The flag tells three slotted light sensors where a stage's table is. Its datum is the middle point between two M2 threads, 28 mm apart, on the table's flank.

The sensors stand still beside the table. Their slots run along the travel, 2 mm wide, centred 4.5 mm out from the flank. The sensor tops are 7.4 mm below the datum and the slot floors 10.2 mm below. One sensor is at mid travel and one 18.2 mm to either side. The outer ones must trip when the table has moved 15.7 mm; the hard stop comes at 16.5 mm. The flag should reach deep into the slot without touching the floor.

A fixed cover has its edge 3 mm out from the flank, and everything on the flank, screw heads of 1.6 mm included, must pass under it. There is no force on the flag. Make 30 a year.

The blade's width follows from the trip point: 2 x (18.2 - 15.7) = 5 mm.

It is cut from 0.5 mm DC01, which blocks the light completely, stays as bent and leaves 0.75 mm on each side in the slot. With the screw heads, the strip on the flank is 2.1 mm thick and passes the cover's edge by 0.9 mm.

Two bends step the blade out to 4.5 mm. The step lies 5.5 mm below the datum, above the sensors, and the tip ends 9.6 mm below, 0.6 mm over the slot floor.

The strip is 35 x 5 mm. Its holes are 2.2 mm, closer than the usual 2.4, because only 0.8 mm lies between the trip point and the hard stop, and any shift of the flag comes out of that.

The model, in CadQuery:

```python
"""Sensor flag. x runs along the travel, y out from the flank, z up; the datum between the two threads is at (0, 30, 24)."""

import cadquery as cq
from cadquery.selectors import NearestToPointSelector

STAGE_W = 60
SENSOR_Y = 34.5
FLAG_L, FLAG_H, FLAG_T, FLAG_Z, FLAG_PITCH = 35, 5, 0.5, 24, 28
FLAG_HOLE_D = 2.2  # flag, mount, board and sensor stray by 0.6 together, so a limit trips between 15.1 and 16.3, short of the stop
BLADE_W, BLADE_STEP_Z, BLADE_TIP_Z = 5, 18.5, 14.4

root = (STAGE_W + FLAG_T) / 2
half = FLAG_T / 2

flag = (
    cq.Workplane("XZ", origin=(0, root, FLAG_Z))
    .rect(FLAG_L, FLAG_H)
    .rarray(FLAG_PITCH, 1, 2, 1)
    .circle(FLAG_HOLE_D / 2)
    .extrude(half, both=True)
)

# The blade steps outwards, with an inside radius of one thickness at each bend.
low, high = BLADE_STEP_Z - half, BLADE_STEP_Z + half
blade = (
    cq.Workplane("YZ")
    .polyline([
        (root - half, FLAG_Z),
        (root - half, low),
        (SENSOR_Y - half, low),
        (SENSOR_Y - half, BLADE_TIP_Z),
        (SENSOR_Y + half, BLADE_TIP_Z),
        (SENSOR_Y + half, high),
        (root + half, high),
        (root + half, FLAG_Z),
    ])
    .close()
    .extrude(BLADE_W / 2, both=True)
)
inside = NearestToPointSelector((0, root + half, high)) + NearestToPointSelector((0, SENSOR_Y - half, low))
outside = NearestToPointSelector((0, root - half, low)) + NearestToPointSelector((0, SENSOR_Y + half, high))
blade = blade.edges("|X").edges(inside).fillet(FLAG_T)
blade = blade.edges("|X").edges(outside).fillet(2 * FLAG_T)

result = flag.union(blade)
```
